The middle of a servo motor's body holds the stator, passes 68 Nm from it to the front end part and sheds about half of its 400 W to still air; 3,000 are needed a year. Measured rearward from the motor's mounting face, it spans 13 to 287 mm, and each end takes a 122.92 mm spigot 10 mm long with a 2 mm O-ring, a 3 mm dowel 67 mm below the axis and four M6 screws at 35.5 by 63.5 mm, repeated every quarter turn. The steel stator, 122.2 mm +0.06/-0.05, enters from the rear, lies from 58 to 223 mm, must stay tight at 120 °C with the body at 110 °C, and has a notch at the bottom for clocking; mounting bolts at 45 degrees on a 165 mm circle need 15 mm of clear radius, labels need a flat top, and the outside stays within 150 mm square.

The section is the same from end to end, so it is extruded in 6063-T6, sawn and bored. It is a cross, 141 mm over its arms, with the corners cut back to a 129.5 mm tube, which leaves over 16 mm round each bolt axis. Ten grooves on each side bring the outline to about 0.84 m. Top and bottom stay flat.

The stator's seat is 122 mm, a shrink fit of 0.2 mm. The wall carries about 70,000 × 0.2/122 = 115 MPa when cold, and 0.09 mm of the fit is left when hot. A 120 mm bore in front forms the shoulder at 58 mm. Behind the seat the bore opens to 123 mm, so the stack enters freely.

A 2.98 mm hole in the underside takes the clocking pin. Each end has a 123 mm register with a 20 degree cone that leads in the O-ring, and M6 threads 18 mm deep.

The model, in CadQuery:

```python
"""Housing."""

import math
import cadquery as cq

SEAM = 287  # housing to rear housing
TIE = (-35.5, 63.5)  # the upper of the four screws at each end
DOWEL = (0, -67)
DOWEL_D = 3
DOWEL_HOLE = 8
REGISTER_D = 123
SEAL_LEAD_IN, SEAL_LEAD_ANGLE = 2.5, 20
TAP_DRILL = {3: 2.5, 4: 3.3, 6: 5, 8: 6.8}
DRILL_POINT = 140
FLANGE_T = 13
HOUSING_W, ARM_W, TUBE_D = 141, 83, 129.5
FIN_GROOVE, FIN_PITCH, FIN_GROOVES, MIDDLE_RIB, FIN_EDGE = 3.8, 5.6, 5, 4, 0.4
LINE_W, LINE_DEPTH = 1.8, 1.8  # the narrow grooves in line with the screws
FLUTE_PITCH, FLUTE_DEPTH, FLUTES, FLUTE_START = 1.5, 0.3, 12, 51.5
FRONT_BORE, STATOR_SEAT, STATOR_LEAD_IN, REGISTER_DEPTH = 120, 122, 2, 11
RUN_OUT_D, RUN_OUT_W = 122.1, 4  # for the hone, at the stator's shoulder
SEAL_MOUTH = REGISTER_D + 2 * SEAL_LEAD_IN * math.tan(math.radians(SEAL_LEAD_ANGLE))
TIE_THREAD, TIE_DRILL = 18, 22
STACK = 165
STACK_START = 58
STACK_END = STACK_START + STACK
SEAT_END = STACK_END + 1  # behind it the bore is relieved, so that the stack can't seize on its way in
STATOR_PIN_AT = STACK_END - 5
STATOR_PIN_HOLE = 2.98  # open to the outside, so it is reamed under size and keeps its pin when the housing is hot


def pinwheel(point):
    x, y = point
    return [(x, y), (-y, x), (-x, -y), (y, -x)]


def mirrored(half):
    """A closed outline from its half above the x axis."""
    return half + [(p[0], -p[1], *p[2:]) for p in reversed(half)]


def corner(before, point, after):
    """Start, middle and end of the arc that rounds a corner (x, y, radius)."""
    at = cq.Vector(*point[:2])
    a, b = ((cq.Vector(*p[:2]) - at).normalized() for p in (before, after))
    half, radius = a.getAngle(b) / 2, point[2]
    return [at + a * (radius / math.tan(half)), at + (a + b).normalized() * (radius / math.sin(half) - radius), at + b * (radius / math.tan(half))]


def outline(points, plane):
    """A polygon; a third number rounds that corner."""
    runs = [corner(points[k - 1], p, points[(k + 1) % len(points)]) if len(p) > 2 else [cq.Vector(*p)] for k, p in enumerate(points)]
    sketch = plane.moveTo(runs[0][0].x, runs[0][0].y)
    for k, run in enumerate(runs):
        if k > 0:
            sketch = sketch.lineTo(run[0].x, run[0].y)
        if len(run) > 1:
            sketch = sketch.threePointArc(run[1], run[2])
    return sketch.close()


def turned_solid(points):
    """Something round from half its section (radius, z)."""
    return cq.Workplane("XZ").polyline(points).close().revolve(360, (0, 0, 0), (0, 1, 0))


def point_length(diameter, angle=DRILL_POINT):
    return diameter / 2 / math.tan(math.radians(angle / 2))


def blind_hole(diameter, depth, thread=None, thread_depth=0):
    """A drilled hole along +z with its point, tapped if a thread is given."""
    mouth = [(thread / 2, 0), (thread / 2, thread_depth), (diameter / 2, thread_depth)] if thread else [(diameter / 2, 0)]
    return turned_solid([(0, 0), *mouth, (diameter / 2, depth), (0, depth + point_length(diameter))])


def tapped(thread, thread_depth, depth):
    return blind_hole(TAP_DRILL[thread], depth, thread, thread_depth)


def facing_front(tool):
    return tool.rotate((0, 0, 0), (1, 0, 0), 180)


def housing_outline():
    """The extrusion's corners, anticlockwise; a third number is a radius."""
    reach, arm, tube = HOUSING_W / 2, ARM_W / 2, TUBE_D / 2
    line = [(reach, -TIE[0] - LINE_W / 2), (reach - LINE_DEPTH, -TIE[0] - LINE_W / 2, 0.6),
            (reach - LINE_DEPTH, -TIE[0] + LINE_W / 2, 0.6), (reach, -TIE[0] + LINE_W / 2)]
    fins = []
    for k in range(FIN_GROOVES):
        low = MIDDLE_RIB / 2 + k * FIN_PITCH
        root = math.sqrt(tube ** 2 - low ** 2) + 0.2
        fins += [(reach, low, FIN_EDGE), (root, low, 1.5), (root, low + FIN_GROOVE, 1.5), (reach, low + FIN_GROOVE, FIN_EDGE)]
    wall = [(reach, arm, 0.6)]
    for k in reversed(range(FLUTES)):
        x = FLUTE_START + k * FLUTE_PITCH
        wall += [(x + FLUTE_PITCH - 0.4, arm), (x + FLUTE_PITCH / 2 - 0.2, arm - FLUTE_DEPTH), (x, arm)]
    wall += [(arm + 5, arm)]
    swap = lambda points: [(p[1], p[0], *p[2:]) for p in reversed(points)]
    quarter = fins + line + wall + swap(line + wall)
    return mirrored(quarter + [(-p[0], *p[1:]) for p in reversed(quarter)])


mouth_r, register_r, seat_r, bore_r, run_out_r = (d / 2 for d in (SEAL_MOUTH, REGISTER_D, STATOR_SEAT, FRONT_BORE, RUN_OUT_D))
front, seat_start = FLANGE_T + REGISTER_DEPTH, STACK_START + RUN_OUT_W
flange = cq.Workplane("XY", origin=(0, 0, FLANGE_T))

housing = outline(housing_outline(), flange).extrude(SEAM - FLANGE_T)
housing = housing.union(flange.circle(TUBE_D / 2).extrude(SEAM - FLANGE_T))  # the round tube shows between the arms

# a register with the O-ring's lead-in at each end, and the stator's seat down to its shoulder
housing = housing.cut(turned_solid([
    (0, FLANGE_T), (mouth_r, FLANGE_T), (register_r, FLANGE_T + SEAL_LEAD_IN), (register_r, front), (bore_r, front), (bore_r, STACK_START),
    (run_out_r, STACK_START), (run_out_r, seat_start), (seat_r, seat_start), (seat_r, SEAT_END), (register_r, SEAT_END + STATOR_LEAD_IN),
    (register_r, SEAM - SEAL_LEAD_IN), (mouth_r, SEAM), (0, SEAM)]))

# for the pin that clocks the stack
housing = housing.cut(cq.Workplane("XZ", origin=(0, 0, STATOR_PIN_AT)).circle(STATOR_PIN_HOLE / 2).extrude(HOUSING_W))

tie_hole = tapped(6, TIE_THREAD, TIE_DRILL)
dowel_hole = blind_hole(DOWEL_D, DOWEL_HOLE)
for hole, (x, y) in [(tie_hole, point) for point in pinwheel(TIE)] + [(dowel_hole, DOWEL)]:
    housing = housing.cut(hole.translate((x, y, FLANGE_T)))
    housing = housing.cut(facing_front(hole).translate((x, y, SEAM)))

result = housing
```
